The outer door of an ultra-low freezer seals on two gaskets, one inside the other. This note is for the upright bars of the inner one: 3,000 a year.

Measure from the door's outer edge. The door is 1,520 mm high. A groove runs round it, centred 79.5 mm in: its mouth is 4 mm wide and 2 mm deep, opening into a channel 9 mm wide and 6 mm deep. The bars must push in and pull out by hand, and they meet the top and bottom bars at 45° corners, where they are bonded.

Shut, the door's face stands 11 mm from a flat frame on the cabinet. That frame ends 105 mm in, where the chamber begins. The other gasket takes everything up to 53 mm.

The latch can manage 0.25 N per mm of gasket. The bar must stay soft at −80 °C and take ethanol.

Softness at −80 °C rules out common rubbers, so this is silicone, of a phenyl grade. A constant section with mitred ends calls for extrusion.

The bar is 51 mm wide, from 54 to 105 mm, which uses the frame right up to the chamber and leaves 1 mm to the other gasket. It is 14 mm high in the 11 mm gap, so shutting squeezes it by 3 mm.

Solid rubber would be far too stiff for the latch. Four hollow ribs, 12.55 mm apart with 0.8 mm walls, fold instead, and they trap still air between four lines of contact. The estimated load of the walls is 0.08 to 0.22 N/mm. That is close to the limit, so it should be measured on the first extrusion.

The bonded corners shut the air into the hollows. Without a vent, shutting the door squeezes that air from 460 mm² of section to about 394 mm², which raises its pressure by 0.17 bar. On the four 4 mm crests alone that adds 0.27 N/mm, so the load is at least 0.35 to 0.49 N/mm against 0.25. Each upright bar therefore has a 4 mm vent hole, halfway along and 5 mm from the door's face, through the wall on the chamber's side and the three walls between the hollows. The wall toward the other gasket stays whole. The hole is cut before the corners are bonded, and the bond covers only the walls, so that the top and bottom bars breathe through it too.

Half of the gasket's 4.6 m run then sends 0.15 litres of air through each hole. If the latch draws the door in over a second, that takes less than 0.005 bar, or about 0.02 N/mm over the bar's whole width. With the walls it makes 0.10 to 0.24 N/mm, within the limit. A quicker pull meets more: over half a second the air takes four times as much, about 0.08 N/mm, and the sum of 0.16 to 0.30 N/mm can pass the limit. That part of the load only slows the lever, and fades as the air leaves. Once the door is still, only the walls press.

The foot has barbs 6 mm across that catch behind the 4 mm mouth. It tapers to 1.6 mm to find its way in, and ends 1 mm short of the channel's bottom. The ends are cut at 45°, which makes the bar 1,412 mm long outside and 1,310 mm inside.

The part in CadQuery (millimetres):

```python
"""Inner gasket stile."""

import cadquery as cq

CAB_H = 1520
GASKET_W, GASKET_H, GASKET_RIBS, GROOVES = 51, 14, 4, (27.5, 79.5)
GASKET_T = 0.8
VENT_D, VENT_Z = 4, -5  # lets the squeezed air out of the hollows
BOTH = (-1, 1)


def mitred(outline, length, holes=(), r=0):
    """A profile along x with both ends at 45 degrees; its y runs in from the door's outer edge, its z from the door's face into the door."""
    bar = cq.Workplane("YZ").polyline(outline).close().extrude(length / 2, both=True)
    if r:
        bar = bar.faces("<Z").edges("|X").fillet(r)
    for hole in holes:
        bar = bar.cut(cq.Workplane("YZ").polyline(hole).close().extrude(length / 2, both=True))
    mitre = (
        cq.Workplane("XY")
        .polyline([(-length / 2, 0), (length / 2, 0), (0, length / 2)])
        .close()
        .extrude(length / 2, both=True)
    )
    return bar.intersect(mitre)


groove = GROOVES[1]
length = CAB_H

pitch, valley = (GASKET_W - GASKET_T) / GASKET_RIBS, 5 - GASKET_H
ribs = [groove + (k - (GASKET_RIBS - 1) / 2) * pitch for k in range(GASKET_RIBS)]
crests = [p for c in ribs for p in ((c - 2, -GASKET_H), (c + 2, -GASKET_H), (c + pitch / 2, valley))][:-1]
half = [((pitch - GASKET_T) / 2, -1.6), ((pitch - GASKET_T) / 2, valley + GASKET_T), (2 - GASKET_T / 2, GASKET_T - GASKET_H)]
foot = [(groove + u, v) for u, v in ((2, 0), (2, 2), (3, 2), (0.8, 7), (-0.8, 7), (-3, 2), (-2, 2), (-2, 0))]
chambers = [[(c + s * u, v) for s in BOTH for u, v in half[::-s]] for c in ribs]

# from the chamber's side into the last hollow; the wall toward the other gasket stays whole
inner_edge = groove + GASKET_W / 2
vent = cq.Workplane("XZ", origin=(0, inner_edge, VENT_Z)).circle(VENT_D / 2).extrude(inner_edge - ribs[0])

result = mitred(
    [
        (groove - GASKET_W / 2, 0),
        (groove - GASKET_W / 2, valley),
        *crests,
        (groove + GASKET_W / 2, valley),
        (groove + GASKET_W / 2, 0),
        *foot,
    ],
    length,
    chambers,
    2,
).cut(vent)
```
